A hand-held repeating pipette takes its syringes from the front, each by a 24 mm flange that slides into a groove in the foot. I need the piece that holds the flange down and clicks when it is home. Zero is the barrel's axis, at the flange's top.

- **Flange:** dished 0.35 mm, with a flat floor from 15.4 to 21.4 mm in diameter. Piston rods of 10.5 mm and more enter with it.
- **Groove:** 24.4 mm wide, round at the back, splaying 3° a side to its mouth 7.4 mm in front.
- **Roof:** 1.6 mm up, sloping from 1.5 mm in front to 0.55 mm up at 6 mm behind. Its rear end is 9 mm wide.
- **Side windows:** from 3.5 mm in front to 2.4 mm behind, and from 4 mm below to 1.4 mm above.

Press with 7 to 15 N; filling lifts the barrel with about 6 N. The piece stays in when the syringe leaves. Expect 15 to 40 °C and 70 % alcohol. We build 20,000 a year.

Only 0.55 to 1.6 mm is free above the flange, so this is a leaf, stamped and formed from 0.3 mm 301 spring strip.

It is a U, open to the front. Its 2.8 mm band follows the dish's floor round the back, and the arms leave 15.8 mm for piston rods. The tips and a 6 mm rear tab bear on the roof. Between them a belly, 4.5 mm behind the axis, dips into the dish and catches its rim when the syringe is drawn out.

I expect 11 N when seated and half as much again while the belly crosses the rim, both to be tested. Then the tips carry 16.5 × 7.2/18.7 = 6.4 N, and the belly sees 6.4 × 11.5 / (6.4 × 0.3²/6), about 770 MPa. That needs hard-rolled strip.

Two ears, bent down 79°, reach about 0.75 mm into the windows and keep the leaf in. Toes at the tips leave 0.2 mm a side, so neither ear can slip out.

The model shows the leaf free, as it is formed. Made to the shape in which it sits, only just touching roof and dish, it would press with nothing. So it has 9° more bend at the belly, about 22° instead of 13°; with tips and tab on the roof, the free belly then hangs 0.157 × 11.5 × 7.2/18.7 = 0.7 mm lower. The arms are drawn where they sit, so the tab stands 1.1 mm too high for the roof, which presses it down.

The model, in CadQuery:

```python
"""Flange spring, drawn free: it is bent 9° further at the belly than it sits. In place, its tips and its tab bear on the groove's roof; its belly presses the flange down, and sits against the rim of its dish."""

from math import atan2, cos, radians, sin, tan
import cadquery as cq

FLANGE_R = 12
DISH_R = 10.7
DISH = 0.35
LEAF_T = 0.3
LEAF_W = 2.8
LEAF_BEND = 1.2
LEAF_TAB = 6
LEAF_TIP, LEAF_BELLY, LEAF_BACK = (-7, 1.28), (4.5, -DISH), (11.7, 0.24)  # (y, z) on its underside, as it sits
LEAF_FREE = radians(9)  # bent further at the belly than it sits
LEAF_SLOPE = atan2(LEAF_TIP[1] - LEAF_BELLY[1], LEAF_BELLY[0] - LEAF_TIP[0])
EAR_AT, EAR_W, EAR_X, EAR_L, EAR_ANGLE = -6.1, 2.8, 12.3, 3.8, 79  # at: along the arm, from the belly
TOE_X, TOE_W = 12.3, 1.5


def u_shape(radius, front, z0, z1):
    """Round at the back and open toward the front."""
    return (
        cq.Workplane("XY", origin=(0, 0, z0))
        .moveTo(radius, 0)
        .threePointArc((0, radius), (-radius, 0))
        .lineTo(-radius, front)
        .lineTo(radius, front)
        .close()
        .extrude(z1 - z0)
    )


def bent_strip(workplane, start, corner, end, radius):
    """The outline of a strip, LEAF_T thick, whose middle line has one rounded corner."""
    start, corner, end = cq.Vector(*start), cq.Vector(*corner), cq.Vector(*end)
    u, v = (corner - start).normalized(), (end - corner).normalized()
    half = u.getAngle(v) / 2
    setback = radius * tan(half)
    crown = corner + (v - u).normalized() * (radius / cos(half) - radius)
    # Points on the middle line, each with its direction there
    stations = [
        (start, u),
        (corner - u * setback, u),
        (crown, (u + v).normalized()),
        (corner + v * setback, v),
        (end, v),
    ]
    left, right = [
        [(p.x - d.y * offset, p.y + d.x * offset) for p, d in stations]
        for offset in (LEAF_T / 2, -LEAF_T / 2)
    ]
    return (
        workplane.moveTo(*left[0])
        .lineTo(*left[1])
        .threePointArc(left[2], left[3])
        .lineTo(*left[4])
        .lineTo(*right[4])
        .lineTo(*right[3])
        .threePointArc(right[2], right[1])
        .lineTo(*right[0])
        .close()
    )


mid, bend = LEAF_T / 2, LEAF_BEND + LEAF_T / 2
drop_x, drop_y = EAR_L * cos(radians(EAR_ANGLE)), -EAR_L * sin(radians(EAR_ANGLE))
arm = cq.Plane(origin=(0, *LEAF_BELLY), xDir=(1, 0, 0), normal=(0, -cos(LEAF_SLOPE), sin(LEAF_SLOPE)))

# The arms stay where they sit; the back is turned up about the belly to its free shape
back_y, back_z = LEAF_BACK[0] - LEAF_BELLY[0], LEAF_BACK[1] - LEAF_BELLY[1]
free_back = (
    LEAF_BELLY[0] + back_y * cos(LEAF_FREE) - back_z * sin(LEAF_FREE),
    LEAF_BELLY[1] + back_y * sin(LEAF_FREE) + back_z * cos(LEAF_FREE),
)

leaf = bent_strip(
    cq.Workplane("YZ"), *[(y, z + mid) for y, z in (LEAF_TIP, LEAF_BELLY, free_back)], radius=bend
).extrude(FLANGE_R + 1, both=True)

# Toes at the tips centre it between the groove's sides, so that both ears stay caught when the syringe is out
tab = cq.Workplane("XY", origin=(0, 0, -1)).box(LEAF_TAB, FLANGE_R, 4, centered=(True, False, False))
toes = cq.Workplane("XY", origin=(0, -FLANGE_R, -1)).box(
    2 * TOE_X, FLANGE_R + LEAF_TIP[0] + TOE_W, 4, centered=(True, False, False)
)
outline = u_shape(DISH_R, -FLANGE_R, -1, 3).union(tab).union(toes)
spring = leaf.intersect(outline).cut(u_shape(DISH_R - LEAF_W, -FLANGE_R, -1, 3))

# Ears, which splay into the foot's side windows
for side in (-1, 1):
    ear = bent_strip(
        cq.Workplane(arm).workplane(offset=-EAR_AT),
        (side * (DISH_R - 1), mid),
        (side * EAR_X, mid),
        (side * (EAR_X + drop_x), mid + drop_y),
        radius=bend,
    ).extrude(EAR_W / 2, both=True)
    spring = spring.union(ear)

result = spring
```
